Two emergency stop buttons on a large machine's sheet-steel covers should stand out less than 25 mm, so that passing people and carts don't strike them. The bought button has a 22 mm body, a 48 mm head whose top is 36 mm above its seat, and a yellow backing disc 80 mm across and 0.5 mm thick; its collar needs 2 mm of material to clamp, disc included. Design the recess that carries it in a 104.4 mm round hole in 1.5 mm sheet. It has to take a palm's blow of 250 N and the twist that releases the button, and look like the white covers. A third one, without a button, serves as a finger grip in the door of a 400 V cabinet. That makes 60 a year in a clean room.

Sixty a year don't pay for a pressing tool, so the cup is turned from aluminium bar and powder-coated white.

Its floor lies 18 mm behind the cover's face. With the disc under it, the button's head then stands 36 + 0.5 − 18 = 18.5 mm out, inside the 25 mm allowed. The floor is 1.5 mm thick, which with the disc gives the 2 mm that the collar clamps, and has a 22.3 mm hole for the button's body.

The floor is 84 mm across, enough for the 80 mm disc. From there the wall opens to 100 mm at the rim, which gives fingers room round the head.

The body, 104 mm across, drops into the sheet's hole with 0.4 mm of play. A rim of 116 mm lies on the sheet and is glued there. A blow presses this rim onto the steel, 250 N over about 2,000 mm², so the glue only has to resist pull and twist.

The third cup, as drawn, is no safe finger grip. Its wall slopes outward by 22°, so fingers slip off it, and its 22.3 mm hole stays open, so a finger can get into the 400 V cabinet. Before it goes into the door, it needs a bought knob, 32 mm across with an M8 stud and nut, clamped through the hole between two washers 40 mm across. These cover the hole even if the stud lies against its edge, and leave fingers 26 mm round the knob.

CAD program (CadQuery, mm):

```python
"""Stop cup."""

import cadquery as cq

COVER_T = 1.5
STOP_CUP = (116, 104, 18)  # rim, body, deep


def turned(*points):
    """A profile of (diameter, z), revolved about z."""
    return (
        cq.Workplane("XZ")
        .polyline([(d / 2, z) for d, z in points])
        .close()
        .revolve(360, (0, 0), (0, 1))
    )


rim_d, d, deep = STOP_CUP
result = turned(
    (22.3, -deep),
    (84, -deep),
    (d - 4, 2),
    (rim_d - 2, 2),
    (rim_d, 1),
    (rim_d, 0),
    (d, 0),
    (d, -deep - COVER_T),
    (22.3, -deep - COVER_T),
)
```
